A rover hull needs an outer side wall that carries two wheel drives and serves the left hull or, turned round, the right one; four are made a year, for use in dust and sun. From mid-length and the bottom edge, the wall is 870 mm long and 307 high, its lower corners set back 23 over 50 to match a welded belly; the axles stand at ±392, 53 up, each with a 54 mm spigot, six M6 on a 68 circle, and a gearhead with four M6 at radius 48 round an axis 27 inward and 32 above the axle, at 35 and 90 degrees to each side of the line from the axle through that axis; one of the six lies on this line too. A 10 mm plate behind each drive, bonded to the wall and to the belly's floor and end, takes its place from two 5 mm pins, one 46 inward and 28 below the axle, the other 25 outward and 50 above it, and amplifiers hang on M4 pairs 76 apart at ±360, 205 up; the top edge carries an 11 mm seal, lid bows at ±295, and a payload tray at 398, 330 and 261 toward the nose, on M4 threads 22 to 23 inboard, while a bump puts 743 N on an axle 139 mm outside the wall.

A wheel's moment is 743 × 0.139 = 103 Nm, too much for thin sheet alone, but the bonded 10 mm plate leads it on into the belly's floor and end. The wall itself can be 1.2 mm 5052-H32, cut on the laser and bent once.

What I ask of it is accuracy. Spigot, screw and pin holes of a drive are all cut in one run, so two 5.2 mm pin holes set the plate true to the rest, whatever the welding does later. The spigot's hole is 55 mm, which leaves the centring to the plate.

The drive holes at one end mirror those at the other, and the payload tray's three rim holes are repeated at both ends. Turned round, the same wall therefore fits the other hull, and there is one flat pattern instead of two.

The top turns inward in a 30 mm rim, which stiffens the edge and has eight holes for M4 clinch nuts inboard of the seal; five get a nut, depending on the hull.

The part in build123d (millimetres):

```python
"""Outer wall. y runs from mid-length, and z from the ground, 165 below the wall's bottom edge."""

import math
from collections import namedtuple
from build123d import *

WHEEL_R = 218                   # the wheel's radius, and so the axles' height above the ground
WHEELBASE = 784
AXLE_Y = WHEELBASE / 2
BODY_W = 300
BODY_L = 870
END_Y = BODY_L / 2
SKIN = 1.2
BEND_R = 2
FLOOR_Z, KNEE_Z, RIM_Z = 165, 215, 472
BEVEL = 23                      # set-back of the lower nose
RIM_W = 30
BOW_Y = 295
BOW_SCREW_X = 128
MOTOR_OFFSET, MOTOR_ANGLE = 42, 50
HARD_PINS = [(-46, -28), (25, 50)]
HARD_PIN_HOLE = 5.2
GEARBOX_SCREW_R, GEARBOX_SCREW_ANGLES = 48, (-90, -35, 35, 90)
SPIGOT_D = 54
HOUSING_PCD = 68
AMP_AT, UNIT_PITCH = (360, 370), 76
PAYLOAD_SCREW_X = 127
PAYLOAD_SCREW_Y = (-398, -330, -261)
PITCH = {3: 0.5, 4: 0.7, 5: 0.8, 6: 1.0, 8: 1.25}
CLEAR = {3: 3.4, 4: 4.5, 5: 5.5, 6: 6.6, 8: 9.0}
CLINCH = {4: (5.4, 7.9), 5: (6.4, 8.7)}
X = Vector(1, 0, 0)
Z = Vector(0, 0, 1)
BASE = (Align.CENTER, Align.CENTER, Align.MIN)
CUT = Mode.SUBTRACT
BOTH = (-1, 1)
Drilled = namedtuple("Drilled", "at along d depth kind", defaults=["plain"])


def drill(holes):
    """Cuts the holes into the part that is being built."""
    for hole in holes:
        with Locations(Plane(hole.at, z_dir=hole.along)):
            Cylinder(hole.d / 2, hole.depth, align=BASE, mode=CUT)
            if hole.kind == "blind":
                Cylinder((hole.d - PITCH[hole.d]) / 2, hole.depth + 3 * PITCH[hole.d], align=BASE, mode=CUT)
            if hole.kind == "pocket":
                with Locations((0, 0, hole.depth)):
                    Cone(hole.d / 2, 0, 0.3 * hole.d, align=BASE, mode=CUT)


def down(spots, d, top, depth, kind="plain"):
    """Holes that go down from the height top."""
    return [Drilled((x, y, top), -Z, d, depth, kind) for x, y in spots]


def ring_of(count, pcd, start=0, centre=(0, 0)):
    """Points on a pitch circle."""
    return [polar(pcd / 2, start + k * 360 / count, centre) for k in range(count)]


def polar(radius, angle, centre=(0, 0)):
    return (centre[0] + radius * math.cos(math.radians(angle)), centre[1] + radius * math.sin(math.radians(angle)))


def rounded(points, radius):
    """A closed outline with one radius, or one for each corner."""
    radii = radius if isinstance(radius, (list, tuple)) else [radius] * len(points)
    with BuildSketch() as outline:
        with BuildLine():
            Polyline(*points, close=True)
        make_face()
        for point, r in zip(points, radii):
            if r:
                fillet(outline.vertices().sort_by_distance((*point, 0))[0], r)
    return outline.sketch


def folded(points, t, inner=BEND_R):
    """The section of bent sheet: one face runs through the points, the metal lies to its left. inner: the inside radius of each bend."""
    line = [Vector(*p) for p in points]
    ways = [(b - a).normalized() for a, b in zip(line, line[1:])]
    lefts = [Z.cross(way) for way in ways]
    mitres = [lefts[0], *((a + b) / (1 + a.dot(b)) for a, b in zip(lefts, lefts[1:])), lefts[-1]]
    other = [p + m * t for p, m in zip(line, mitres)]
    radii = inner if isinstance(inner, (list, tuple)) else [inner] * (len(line) - 2)
    hollow = [a.cross(b).Z > 0 for a, b in zip(ways, ways[1:])]
    near = [0, *(r + t * h for r, h in zip(radii, hollow)), 0]
    far = [0, *(r + t * (not h) for r, h in zip(radii, hollow)), 0]
    return rounded([(p.X, p.Y) for p in line + other[::-1]], near + far[::-1])


HULL = [(-END_Y, RIM_Z), (-END_Y, KNEE_Z), (BEVEL - END_Y, FLOOR_Z), (END_Y - BEVEL, FLOOR_Z), (END_Y, KNEE_Z), (END_Y, RIM_Z)]
WALL_TOP = RIM_Z - SKIN - BEND_R
HOUSING_SCREWS = ring_of(6, HOUSING_PCD)
GEARBOX_SCREWS = [polar(GEARBOX_SCREW_R, angle, (MOTOR_OFFSET, 0)) for angle in GEARBOX_SCREW_ANGLES]
RIM_SCREWS_AT = [(BOW_SCREW_X, BOW_Y), *((PAYLOAD_SCREW_X, y) for y in PAYLOAD_SCREW_Y)]       # at both ends, so that the outer wall serves either body


def through_wall(spots, d, centre=(0, 0), depth=SKIN):
    """Holes at (y, z) through a plate that stands on x = 0."""
    return [Drilled((0, centre[0] + y, centre[1] + z), X, d, depth) for y, z in spots]


def about_axle(spots):
    """Points of a drive's face, seen from the axle at +y as (y, z)."""
    c, s = math.cos(math.radians(MOTOR_ANGLE)), math.sin(math.radians(MOTOR_ANGLE))
    return [(-u * c - v * s, u * s - v * c) for u, v in spots]


def side_wall():
    """The hull's outline and a rim for gasket, bows and payload tray. The outer face is x = 0."""
    with BuildPart() as wall:
        bend = BEND_R + SKIN
        extrude(Plane.YZ * rounded([(y, min(z, WALL_TOP)) for y, z in HULL], [0, bend, bend, bend, bend, 0]), SKIN, dir=X)
        extrude(Plane.XZ * folded([(RIM_W, RIM_Z), (0, RIM_Z), (0, WALL_TOP - 10)], SKIN), END_Y, both=True)
        drill(down([(BODY_W / 2 - x, k * y) for x, y in RIM_SCREWS_AT for k in BOTH], CLINCH[4][0], RIM_Z, SKIN))
    return wall.part


with BuildPart() as wall:
    add(side_wall())
    for end in BOTH:
        axle = (end * AXLE_Y, WHEEL_R)
        drill(through_wall([(0, 0)], SPIGOT_D + 1, axle))
        drill(through_wall([(end * y, z) for y, z in about_axle(HOUSING_SCREWS + GEARBOX_SCREWS)], CLEAR[6], axle))
        drill(through_wall([(end * y, z) for y, z in HARD_PINS], HARD_PIN_HOLE, axle))
        drill(through_wall([(0, k * UNIT_PITCH / 2) for k in BOTH], CLEAR[4], (end * AMP_AT[0], AMP_AT[1])))

result = wall.part
```
